- Closes the lower end of a small air cylinder and serves as the piston's lower stop.
- Datum: upper face of the DIN 472 21 × 1 retaining ring that carries it; z into the cylinder.
- Housing: 21 mm across up to z = 1, then a 20° cone to the 20 mm bore at z = 2.4. From z = 4.9 the bore widens again, so sealing must happen below that.
- Seal: O-ring 17 × 1.5.
- Piston: its rubber ring lands at z = 5.5 on diameters up to 19 mm. A hexagon, 11.5 mm across corners, stands 2.5 mm beyond the rubber and must never touch.
- Air 0.6 MPa, proof 1.05; that is 330 N on the ring.
- Removable for seal changes.
- Yearly need: 2,000.

Only 2.5 mm of straight bore is available for the seal, so the groove is 2 mm wide and starts at z = 2.5. Its floor is 17.6 mm across, which squeezes the O-ring by 20%.

A flange of 20.9 mm rests on the retaining ring. Above it the cap tapers at 20° like the housing, and that cone limits how far the cap can move inward, to about 0.24 mm. No screws or threads are needed.

The top is a flat landing rim round a well, 14 mm across and 3.3 mm deep. The hexagon has 0.8 mm of room below it when the rubber touches, which leaves space for the squeeze.

The well leaves a floor of 2.2 mm. Taken as a simply supported disc at proof pressure, it sees 1.24 × 1.05 × (7/2.2)² = 13 MPa, so aluminium 6061-T6 is ample. The cap is turned from bar and anodised.

The part in CadQuery (millimetres):

```python
"""End cap. The flange lies between the bore's cone and the retaining ring; the seal passes the ring's groove untouched."""

import math
import cadquery as cq

EDGE = 0.3  # broken edges and small lead-ins
SEAL_LEAD_ANGLE = 20  # lead-ins that a seal passes
SEAL_SLOPE = math.tan(math.radians(SEAL_LEAD_ANGLE))
RECESS_D = 21
BORE_D = 20
HEX_L = 2.5
CAP_D, CAP_L = BORE_D - 0.08, 5.5
FLANGE_D, FLANGE_T = RECESS_D - 0.1, 0.9
WELL_D, WELL_DEPTH = 14, HEX_L + 0.8  # room for the piston's hexagon with the bumper squeezed
CAP_GROOVE_D, CAP_GROOVE_Z, CAP_GROOVE_W = 17.6, 2.5, 2


def ramp(large, small):
    """Length of a seal's lead-in between two diameters."""
    return (large - small) / 2 / SEAL_SLOPE


r, groove, flange, well = CAP_D / 2, CAP_GROOVE_D / 2, FLANGE_D / 2, WELL_D / 2
groove_top = CAP_GROOVE_Z + CAP_GROOVE_W
cap = (
    cq.Workplane("XZ")
    .polyline([
        (0, 0), (flange, 0), (flange, FLANGE_T), (r, FLANGE_T + ramp(FLANGE_D, CAP_D)),
        (r, CAP_GROOVE_Z), (groove, CAP_GROOVE_Z), (groove, groove_top), (r, groove_top),
        (r, CAP_L - EDGE), (r - EDGE, CAP_L),
        (well + EDGE, CAP_L), (well, CAP_L - EDGE), (well, CAP_L - WELL_DEPTH), (0, CAP_L - WELL_DEPTH),
    ])
    .close()
    .revolve(360, (0, 0), (0, 1))
)

result = cap
```
